A micro servo tilts a drone's camera head through 90°, one to one. This gear sits on the head's pivot.

Measured from the gear's inner face, outward along the pivot:
- Head: D-shaped stub, 4.66 mm across with a flat 1.83 mm from the axis that faces the pinion when the head is level, 0 to 2.5 mm, with a screw pilot of 1.35 mm in its end.
- Pinion: module 0.5, 34 teeth, 20°, from 0 to 2.5 mm, teeth thinned by 0.05 mm; centres 17.1 mm apart, the pinion behind the pivot and 8.5° above level. A dot marks one of its gaps.
- Support plate: a ring 8.4 mm outside and 6.2 mm inside bears on the inner face and takes the head's side thrust of 1 N. The rest of the plate lies 0.3 mm further in.
- Housing wall: 3.9 mm out, and 9.5 mm from the axis in front and below.
- Housing's screw boss: upright, 6 mm in front of the axis, from 0.6 mm out to the wall.

Peak torque is 27 mN·m. No lubrication. The gears must be easy to set in the right position. Make 30,000 a year.

Acetal runs dry against the pinion and the support ring, and a mould forms teeth and D-bore together.

Ninety degrees passes only 8.5 of 34 teeth, so the gear is a sector of 12, with a tooth or two to spare at each end. The tip radius is 9 mm, inside the housing's 9.5 mm. A full wheel would strike the screw boss 6 mm in front of the axis; the sector's teeth swing only below, behind and above the pivot, so the hub comes nearest to the boss and clears it by 6 − 4.2 = 1.8 mm.

Peak tooth force is 27 / 8.5 = 3.2 N. On a 2.5 mm face that bends the tooth with 3.2 / (2.5 × 0.5 × 0.37) = 7 MPa, far below what acetal bears. Thinned teeth and the 0.1 mm wider centres give about 0.17 mm of backlash.

The bore is 4.6 mm with its flat at 1.8 mm, a light press on the stub; a flanged screw keeps it there. A hub 8.4 mm across covers the support ring. A dot at the root of one tooth shows where to mesh.

The model, in build123d:

```python
"""Tilt gear. The head's gear: a sector, with a tooth or two to spare at each end of the tilt."""

import math
from build123d import *

TILT_RANGE = 90
DRAFT = 1
TRUNNION = 6
MODULE = 0.5
TEETH = 34
GEAR_WIDE = 2.5
GEAR_BORE = 4.6
GEAR_FLAT = 1.8
SEAT_LEAD = 0.2


def cone(at, z, d, to, draft=DRAFT):
    """A drafted post or core pin: d across at z, and growing from there to the height 'to' (shrinking, if the draft is negative)."""
    high, plane = abs(to - z), Plane((at[0], at[1], z), z_dir=(0, 0, to - z))
    if not draft:
        return Solid.make_cylinder(d / 2, high, plane)
    return Solid.make_cone(d / 2, d / 2 + high * math.tan(math.radians(draft)), high, plane)


def d_shape(d):
    """The keyed section of the tilt gear's bore, across z."""
    with BuildSketch() as section:
        Circle(d / 2)
        with Locations((GEAR_FLAT + (d - GEAR_BORE) / 2, 0)):
            Rectangle(d, d, align=(Align.MIN, Align.CENTER), mode=Mode.SUBTRACT)
    return section.sketch


GEAR_ROOT, TOOTH_ANGLE = MODULE * (TEETH / 2 - 1.25), 360 / TEETH


def gear_tooth():
    """An involute tooth on the x axis, with 0.1 of backlash a pair."""
    pitch, pressure = MODULE * TEETH / 2, math.radians(20)
    base, root, tip = pitch * math.cos(pressure), GEAR_ROOT - 0.05, pitch + MODULE

    def flank(r, side):
        roll = math.acos(min(base / r, 1))
        angle = (math.pi * MODULE / 2 - 0.05) / (2 * pitch) + math.tan(pressure) - pressure - math.tan(roll) + roll
        return r * math.cos(angle), side * r * math.sin(angle)

    with BuildSketch() as tooth:
        with BuildLine():
            for side in (-1, 1):
                ThreePointArc(*[flank(r, side) for r in (root, pitch, tip)])
            for r in (root, tip):
                Line(flank(r, -1), flank(r, 1))
        make_face()
    return tooth.sketch


def timing_dot(angle):
    """The two gears' dots face each other when the head is level and the servo at its end."""
    return cone((GEAR_ROOT - 0.7, 0), GEAR_WIDE - 0.3, 0.6, GEAR_WIDE, 20).moved(Rot(Z=angle))


count = math.ceil(TILT_RANGE / TOOTH_ANGLE) + 3
rays = [Vector(2 * GEAR_ROOT, 0).rotate(Axis.Z, k * TOOTH_ANGLE) for k in (-1.5, count / 2 - 1.5, count - 1.5)]
with BuildPart() as gear:
    with BuildSketch():
        Circle(GEAR_ROOT)
        Polygon((0, 0), *rays, align=None, mode=Mode.INTERSECT)
        Circle(TRUNNION / 2 + 1.2)
        with PolarLocations(0, count, -TOOTH_ANGLE, count * TOOTH_ANGLE):
            add(gear_tooth())
        add(d_shape(GEAR_BORE), mode=Mode.SUBTRACT)
    extrude(amount=GEAR_WIDE)
    chamfer(faces().sort_by(Axis.Z)[0].inner_wires()[0].edges(), SEAT_LEAD)
    add(timing_dot(0), mode=Mode.SUBTRACT)

result = gear.part
```
